A delivery robot's lift is drawn up by a horizontal lead screw, and this part holds the screw's bearing housing and motor bracket in the welded steel frame. Measured from the screw's axis, the 2.5 mm base plate's top lies 34 mm below, and two upright frame walls stand 40 mm to each side. The housing has a 34 mm spigot, a 56 mm shoulder and four M5 screws on a 44 mm circle. The bracket is 65 mm square, with four M5 threads on a 54 mm square. Both sit on the rear face, and the shoulder pushes forward with up to 6.1 kN while the motor turns with 7.6 N m. A battery, whose underside is 39 mm above the axis, stands 1 mm behind and must not slide forward. 400 are needed a year.

The pull decides this part. It acts between two supports 80 mm apart, so I take a flat plate that fills the gap: 6,100 × 80/4 = 122 N m. At the spigot hole, 89 − 34.4 = 54.6 mm of height remains. With 10 mm of thickness the stress is about 134 MPa, and S235 yields at 235.

Laser cutting gives the outline and the 34.4 mm hole, which clears the spigot by 0.2 mm all round. The housing's four holes are tapped M5 in the plate, so its screws go in from the rear. The bracket's four are drilled 5.5 mm, and those screws go in from the front.

A tenon 40 mm wide and 2.5 mm deep drops into a slot in the base plate. It sets the wall's place and is welded from below. Both sides of the plate are welded to the frame walls too, over those walls' full height, and these welds carry the pull. On the tenon alone, 6,100 × 34 = 207 N m would bend a section of 40 × 10 mm to about 311 MPa, past yield. The top edge stands 55 mm above the axis, 16 mm higher than the battery's underside, so it also stops the battery.

The model, in build123d:

```python
"""Thrust wall. Its tenon is welded from below and its sides to the frame walls; the whole lift drive hangs on this one plate."""

import math
from build123d import *

SIDES = (1, -1)  # left, right
CLEAR = {3: 3.4, 4: 4.5, 5: 5.5, 6: 6.6, 8: 9}
BASE_Z = 41
BASE_T = 2.5
TENON_W = 40
SPINE_X = 40
LUG_RISE = 34
PIVOT_Z = BASE_Z + LUG_RISE
THRUST_T = 10
THRUST_TOP = 130
HOUSING_SPIGOT_D = 34
HOUSING_PCD = 44
MOTOR_HOLES = 54


def sin(degrees):
    return math.sin(math.radians(degrees))


def cos(degrees):
    return math.cos(math.radians(degrees))


def tan(degrees):
    return math.tan(math.radians(degrees))


def path(points, closed=False):
    """Edges through points (u, v) or (u, v, corner radius)."""
    spots, ends, edges = [Vector(p[0], p[1]) for p in points], [], []
    for k, (p, here) in enumerate(zip(points, spots)):
        if len(p) < 3 or not p[2]:
            ends.append((here, here))
            continue
        back, on = (spots[k - 1] - here).normalized(), (spots[(k + 1) % len(spots)] - here).normalized()
        half = back.get_angle(on) / 2
        ends.append((here + back * (p[2] / tan(half)), here + on * (p[2] / tan(half))))
        edges.append(Edge.make_three_point_arc(ends[-1][0], here + (back + on).normalized() * (p[2] / sin(half) - p[2]), ends[-1][1]))
    pairs = zip(ends, ends[1:] + ends[:1] * closed)
    return edges + [Edge.make_line(a[1], b[0]) for a, b in pairs if (a[1] - b[0]).length > 1e-6]


def face_of(edges):
    face = Face(Wire.combine(edges)[0])
    return face if face.normal_at().Z > 0 else -face


def outline(points):
    """A face within a closed run of corners."""
    return face_of(path(points, closed=True))


def holes(plane, places, d, reach=12):
    with Locations(plane), Locations(*places):
        Cylinder(d / 2, 2 * reach, mode=Mode.SUBTRACT)


def square(pitch):
    return [(u * pitch / 2, v * pitch / 2) for u in SIDES for v in SIDES]


HOUSING_HOLES, BRACKET_HOLES = square(HOUSING_PCD * cos(45)), square(MOTOR_HOLES)

half = [(TENON_W / 2, -LUG_RISE - BASE_T), (TENON_W / 2, -LUG_RISE), (SPINE_X, -LUG_RISE), (SPINE_X, THRUST_TOP - PIVOT_Z, 8)]
with BuildPart() as wall:
    extrude(outline(half + [(-p[0], *p[1:]) for p in reversed(half)]), amount=THRUST_T)
    holes(Plane.XY, [(0, 0)], HOUSING_SPIGOT_D + 0.4)
    holes(Plane.XY, HOUSING_HOLES, 5)
    holes(Plane.XY, BRACKET_HOLES, CLEAR[5])

result = wall.part
```
